- A vertical guide rod, 30 mm in diameter, slides down through a fixed housing. A rubber-like ring near its top end cushions the lowest position. This part keeps the ring from being pushed off the rod.
- Rod: flat top end with an M10 thread in its centre.
- Ring: 30 mm bore, 48 mm outside, its upper face level with the rod's end.
- Load: the moving leg's weight of 450 N and a drive force of 1,600 N, shared by two rods, so about 1,030 N upward from each ring.
- Indoors, dry. Four a year.

The ring must be backed over its whole face, or it would curl over the edge, so the cap is a disc of the ring's own 48 mm. It sits on the rod's end, and an M10 screw through an 11 mm hole holds it.

That leaves the thickness. The ring pushes the cap up, away from the rod, so only the screw's 16 mm head holds it down, and the cap bends about the head's edge. With the load about 11.8 mm outside that edge, each millimetre of it carries 1,030 x 11.8 / (π x 16) = 242 Nmm. At 8 mm thick that is 6 x 242 / 64 = 23 MPa, so 6061 is ample and impacts have plenty in hand. The disc is turned from bar, with 0.5 mm chamfers on all edges, and left bare.

The part in CadQuery (millimetres):

```python
"""Rod cap."""

import cadquery as cq

LEAD_IN = 0.5  # chamfer on all edges
BUMPER_D = 48
ROD_CAP_T = 8
ROD_CAP_IN = 11

result = (
    cq.Workplane("XY")
    .circle(BUMPER_D / 2)
    .circle(ROD_CAP_IN / 2)
    .extrude(ROD_CAP_T)
    .edges("%CIRCLE")
    .chamfer(LEAD_IN)
)
```
